The rigid rear axle of a 285 kg vehicle can move up and down but must not wander sideways. This link holds it.

- It runs across the car between two male M12 rod ends, whose ball centres are 430 mm apart. One is on the frame, the other on the axle.
- Each rod end has 33 mm of thread, ending 54 mm from the ball's centre, and a 6 mm jam nut. Keep the link's faces 29 mm from the ball centres.
- The axle travels 30 mm up and down.
- Side load: 2.2 kN in push or pull, shocks included.
- The length must be adjustable in assembly, to centre the axle.
- It is open to spray and stones. One per car, 40 a year.

The link only sees push and pull, so a straight round bar will do: 430 − 2 × 29 = 372 mm of bright C45, sawn, tapped at both ends and zinc plated.

The diameter follows from the threads. An M12 hole in a 20 mm bar leaves a 4 mm wall, an area of 201 mm², so 2.2 kN gives 11 MPa. Buckling is no issue: a 20 mm bar over 430 mm carries some 88 kN. A tube would be lighter but would need welded-in threaded ends, too much work for one rod per car.

Each rod end reaches 54 − 29 = 25 mm into the bar, about twice its diameter. The thread is 28 mm deep, 3 mm more than that, and the drilled hole runs on for the tap. The rod end's own thread starts 54 − 33 = 21 mm from the ball's centre, and the jam nut takes 6 of the 8 mm that stay outside the bar, so each end can be screwed 2 mm further in. The jam nuts lock the setting.

CAD program (build123d, mm):

```python
"""Lateral rod."""

from build123d import *

UP = (Align.CENTER, Align.CENTER, Align.MIN)
PITCH = {3: 0.5, 4: 0.7, 5: 0.8, 6: 1, 8: 1.25, 10: 1.5, 12: 1.75, 16: 2}  # ISO 261 coarse threads
RAIL_Y = 170
ROD_END = (12, 16, 12, 32, 22.2, 54, 33)
ROD_END_NECK = 29
SADDLE_Y = 260
LATERAL_ROD_L = RAIL_Y + SADDLE_Y


def round_bar(d, start, end, spots=((0, 0),), mode=Mode.ADD):
    """Cylinders along z, in the part being built."""
    with Locations([(*tuple(spot)[:2], min(start, end)) for spot in spots]):
        Cylinder(d / 2, abs(end - start), align=UP, mode=mode)


LINK_D, LINK_THREAD = 20, 28
d = LINK_D
length = LATERAL_ROD_L - 2 * ROD_END_NECK
size = ROD_END[0]
depth = LINK_THREAD

with BuildPart() as part:
    round_bar(d, 0, length)
    round_bar(size, 0, depth + 3 * PITCH[size], mode=Mode.SUBTRACT)
    round_bar(size, length - depth - 3 * PITCH[size], length, mode=Mode.SUBTRACT)

result = part.part
```
